- One of the last five sheets at each end of a stator tooth's stack; twelve such stacks form a motor's ring. 2.4 million a year.
- Datum: the motor's axis, with the tooth along x.
- The full sheets beside it are 0.5 mm thick and span 30°, from radius 15.5 to 28.04 mm. Their tooth is 4.6 mm wide and their slot's floor lies at x = 24.5 mm.
- A plastic insulator grips the stack's end. Its 0.8 mm skirt reaches 2.5 mm in and must end flush with the full sheets' slot walls, behind the tooth's tip too.
- The insulator's peg, 2.85 x 1.05 mm, enters at x = 26.2 mm, long side across the tooth.
- Neighbouring stacks meet at ±15°, with a rib of 0.5 mm radius on one edge and its groove on the other, at radius 26.95 mm.
- It lies in the same alternating field as the full sheets.

The skirt needs 0.8 mm that would otherwise come out of the winding's room, so this sheet gives up metal instead. Its tooth is 3.0 mm wide and its slot's floor lies at x = 25.3 mm. The tips go as well, because the skirt takes their place. Only 5 mm of the stack's length loses section this way. There the steel beside the peg's slot narrows to about 0.7 mm on each side, 1.4 mm in all against 3.6 mm beside the same slot in a full sheet, so these sheets saturate and carry less flux than the full ones.

It is stamped from the same 0.5 mm M400-50A strip as the full sheets. A slot of 3 x 1.2 mm takes the peg with 0.15 mm of play. It lies close to the cut-back edge, so the die pierces it one station before blanking.

With the deeper slot, only about 0.2 mm of steel would remain inside the joint's groove. I let the groove run out into the slot rather than leave a sliver that bends or breaks off.

The part in CadQuery (millimetres):

```python
"""End lamination. Its slots are cut back for the insulator's skirts, which leaves it no tips."""

import math
import cadquery as cq

SIDE = 60
SHRINK = 0.08  # goes on the stator, so that the warm frame still grips it
SLOTS = 12
SHEET = 0.5
STATOR_D = 56
STATOR_BORE = 31
TOOTH_W = 4.6
SLOT_X = (16.6, 24.5)  # along the tooth
SLOT_R = 0.5
RIB = (26.95, 0.5)  # place and radius of the rib and groove
RIB_PLAY = 0.04
PEG = (26.2, 3, 1.2, 3.5)  # place, length, width and depth of the insulator's peg; the gate on its tip ends in the core's empty slot
SKIRT_T = 0.8  # the insulator's skirt lines the slot's end, under the liner


def polar(radius, angle):
    return radius * math.cos(math.radians(angle)), radius * math.sin(math.radians(angle))


half = 180 / SLOTS
yoke, flank = SLOT_X[1] + SKIRT_T, TOOTH_W / 2 - SKIRT_T

wedge = cq.Workplane("XY").polyline([(0, 0), polar(SIDE, -half), polar(SIDE, half)]).close().extrude(SHEET)
slot = (
    cq.Workplane("XY", origin=(0, flank, 0))
    .box(yoke, SIDE, SHEET, centered=False)
    .edges("|Z and >X and <Y")
    .fillet(SLOT_R)
)
rib = cq.Workplane("XY").center(*polar(RIB[0], -half)).circle(RIB[1]).extrude(SHEET)

groove_x, groove_y = polar(RIB[0], half)
groove = cq.Workplane("XY").center(groove_x, groove_y).circle(RIB[1] + RIB_PLAY / 2).extrude(SHEET)
runout = (  # the groove runs out into the slot
    cq.Workplane("XY")
    .center(groove_x - SKIRT_T / 2, groove_y)
    .rect(SKIRT_T, 2 * RIB[1] + RIB_PLAY)
    .extrude(SHEET)
)
peg = cq.Workplane("XY").center(PEG[0], 0).slot2D(PEG[1], PEG[2], 90).extrude(SHEET)

result = (
    cq.Workplane("XY")
    .circle((STATOR_D + SHRINK) / 2)
    .circle(STATOR_BORE / 2)
    .extrude(SHEET)
    .intersect(wedge)
    .cut(slot)
    .cut(slot.mirror("XZ"))
    .union(rib)
    .cut(groove)
    .cut(runout)
    .cut(peg)
)
```
